This part keeps a chair's arm latched to its front leg until an adult squeezes it. Heights count from the leg's top, distances backward from its axis. A stud on the leg has a 10 mm neck and a 15 mm head, whose underside slopes from 22.5 mm at the neck to 24 mm at the rim. The part turns on a 3 mm rivet at 18 mm back and 3 mm up, in a pocket of the arm that is 19 mm wide, ends 32 mm back (34.5 mm at its mouth) and opens downward at −2 mm. A slot at least 5 mm wide leads forward to the stud. A spring 7.5 mm across and 18 mm long free, which takes 21 N to squeeze to 14 mm, pushes forward from the pocket's rear wall at 21 mm height. Below the pocket is the bare 20 mm leg. Freeing it may take 35 N at most, a lift of the empty chair must not open it, and a child's finger must not get trapped. 40,000 a year.

I make it a rocker: a hook above the rivet, a trigger below, and the spring behind the hook. Squeezing the trigger toward the leg draws the hook back. To clear the stud's head, the hook draws back 2.2 mm and squeezes the spring as much. On a flat back, 14 mm long as fitted, the spring would reach 21 x 6.2 / 4 = 33 N. That would take 33 x 18 / 16 = 37 N at the trigger's middle, where a finger lies: 2 N too many. So I sink the spring's seat 1 mm into the rocker, which leaves 2.5 mm of wall under it. The same spring is then 15 mm long as fitted and pushes with 21 x 3 / 4 = 16 N. Pressed 21 mm below the rivet, the trigger starts to move at 16 x 18 / 21 = 14 N. Freeing the arm takes 21 x 5.2 / 4 x 18 / 16 = 31 N at the trigger's middle, within the 35 N.

The hook's tip stands 5.3 mm from the stud's axis, so it lies 2.2 mm under the head. Its upper face is nearly square to the line to the rivet, so a lift pulls on the rivet and doesn't turn the hook. Its front slopes, and the stud's head pushes it aside as the arm comes down.

A 5 mm peg centres the spring and meets the pocket's wall after about 9°, which ends the swing. The trigger is 28 mm wide, with side wings and a floor that follows the leg 6 mm away, too close for a finger. A small shelf closes the pocket's mouth.

Acetal slides well and springs back. It is moulded, parted through the rivet's hole.

CAD program (CadQuery, mm):

```python
"""Catch. A rocker: the hook above its rivet lies under the stud's head, and the trigger below straddles the leg."""

import cadquery as cq

TUBE_D = 20
CATCH_RIVET_D = 3
PLAY = 0.2  # of a rivet in its hole
DRAFT = 0.6
ELBOW_RIM = -2
STUD_NECK_D = 10
STUD_HEAD = 24
CATCH_Y, CATCH_Z, CATCH_W, CATCH_TOP, CATCH_TAIL = 18, 3, 18.4, 26, -20
HOOK_W, ROCKER_W, ROCKER_T, TRIGGER_W, WING_T, GUARD_L = 3.6, 18, 3.5, 28, 2.5, 12
TRIGGER_GAP = 6  # to the leg: too narrow for a child's finger
PEG_D = 5
PEG_L = 10.8
SPRING_Z = 21
SEAT_D, SEAT_SINK = 8, 1  # the spring's seat in the rocker: on a flat back, freeing the arm would take 37 N


def cross_pin(d, at, length=60):
    """The room of a hole along x."""
    return cq.Workplane("YZ", origin=at).circle(d / 2).extrude(length / 2, both=True)


# the parting plane, seen from either side: x across, z up
front = cq.Workplane("XZ", origin=(0, CATCH_Y, 0))
back = cq.Workplane(cq.Plane(origin=(0, CATCH_Y, 0), xDir=(-1, 0, 0), normal=(0, 1, 0)))
tip, wall = STUD_NECK_D / 2 + 0.3, TRIGGER_W / 2 - WING_T / 2
shoulder = ELBOW_RIM - 4

catch = cross_pin(7, (0, CATCH_Y, CATCH_Z), CATCH_W)

outline = (
    cq.Sketch()
    .push([(0, (CATCH_Z + CATCH_TOP) / 2)])
    .rect(ROCKER_W, CATCH_TOP - CATCH_Z)
    .reset()
    .vertices()
    .fillet(1)
)
catch = catch.union(front.placeSketch(outline).extrude(ROCKER_T, taper=DRAFT))

# the hook's top is square to the line from the rivet, so a pull cannot open it
hook = (
    cq.Workplane("YZ")
    .polyline([(tip, STUD_HEAD - 1.7), (tip, STUD_HEAD - 3), (10, 16.5), (16, 16), (16, CATCH_TOP - 0.5), (10.5, STUD_HEAD + 1.3)])
    .close()
    .extrude(HOOK_W, both=True)
)
catch = catch.union(hook.intersect(front.rect(HOOK_W, 3 * CATCH_TOP).extrude(CATCH_Y, taper=DRAFT)))

# the trigger: a wide plate, and a neck up to the rivet
trigger = back.moveTo(0, (shoulder + CATCH_TAIL) / 2).rect(TRIGGER_W, shoulder - CATCH_TAIL).extrude(ROCKER_T, taper=DRAFT)
neck = back.moveTo(0, shoulder).rect(ROCKER_W, 2 * (CATCH_Z - shoulder)).extrude(ROCKER_T, taper=DRAFT)
catch = catch.union(trigger.union(neck))

# keeps a child's finger out of the pocket
catch = catch.union(back.moveTo(0, ELBOW_RIM).rect(ROCKER_W - 2, 2).extrude(GUARD_L, taper=DRAFT))

for side in (-1, 1):
    wing = front.moveTo(side * wall, (shoulder + CATCH_TAIL) / 2).rect(WING_T, shoulder - CATCH_TAIL)
    catch = catch.union(wing.extrude(12, taper=DRAFT))
# a floor between the wings follows the leg
catch = catch.union(front.moveTo(0, CATCH_TAIL + WING_T / 2).rect(2 * wall, WING_T).extrude(12, taper=DRAFT))
catch = catch.cut(
    cq.Workplane("XY", origin=(0, TRIGGER_GAP - 1, shoulder)).circle(TUBE_D / 2 + 1).extrude(CATCH_TAIL)
)

# the spring's sunk seat, and the peg that rises from its floor
seat = back.workplane(offset=-SEAT_SINK).moveTo(0, SPRING_Z)
catch = catch.cut(seat.circle(SEAT_D / 2).extrude(SEAT_SINK))
catch = catch.union(seat.circle(PEG_D / 2).extrude(SEAT_SINK + PEG_L, taper=1))
catch = catch.cut(cross_pin(CATCH_RIVET_D + PLAY, (0, CATCH_Y, CATCH_Z)))

result = catch
```
